Motor leads leave a drone's speed controller through an open mouth in its cast case. The mouth must be shut round them.

- The mouth stands on a flat gasket: 44 mm wide at the foot, 40 mm wide at its top, 25 mm high, with 2 mm corners above.
- Two bundles pass through, both with centres 16 mm above the gasket: three motor leads, 11 mm across, 7 mm to one side of the middle, and the supply leads with a signal cable, 9.7 mm across, 9 mm to the other side.
- The circuit board ends 5 mm behind the mouth's face.
- The leads shake and get warm. They must not chafe on the casting.
- Sealant may be used round the wires. Water, dust and spray stay out.
- Eight per drone: 240,000 a year.

Shaking leads in a cast mouth call for rubber, and EPDM stands heat, water and weather. The shape is the same all the way through, so it is die-cut from 4 mm sheet. That leaves 1 mm to the board.

The outline is the mouth's own, grown by 0.2 mm all round, so the plug goes in with a light squeeze and stays put while the glue sets.

Two round holes, 11 and 9.7 mm, fit the bundles. Between them stand 5.6 mm of rubber, and about 3.7 mm above the larger one, enough not to tear when the leads are drawn through. Round holes can't close the gaps between round wires, so sealant fills those.

CAD program (CadQuery, mm):

```python
"""Lead seal. Shuts the case's mouth; sealant fills its holes round the leads."""

import cadquery as cq

ESC_MOUTH = [(-22, -1), (22, -1), (20, 25), (-20, 25)]  # for the leads
MOUTH_R = 2
SEAL_T = 4
LEAD_HOLES = {"phases": (-7, 16, 11), "supply": (9, 16, 9.7)}
GROW = 0.2

plug = [(x, max(y, 0)) for x, y in ESC_MOUTH]
seal = (
    cq.Workplane("XY")
    .polyline(plug)
    .close()
    .offset2D(GROW, "intersection")
    .extrude(SEAL_T)
    .edges("|Z and >Y")
    .fillet(MOUTH_R + GROW)
)
for y, z, d in LEAD_HOLES.values():
    seal = seal.cut(cq.Workplane("XY").moveTo(y, z).circle(d / 2).extrude(SEAL_T))

result = seal
```
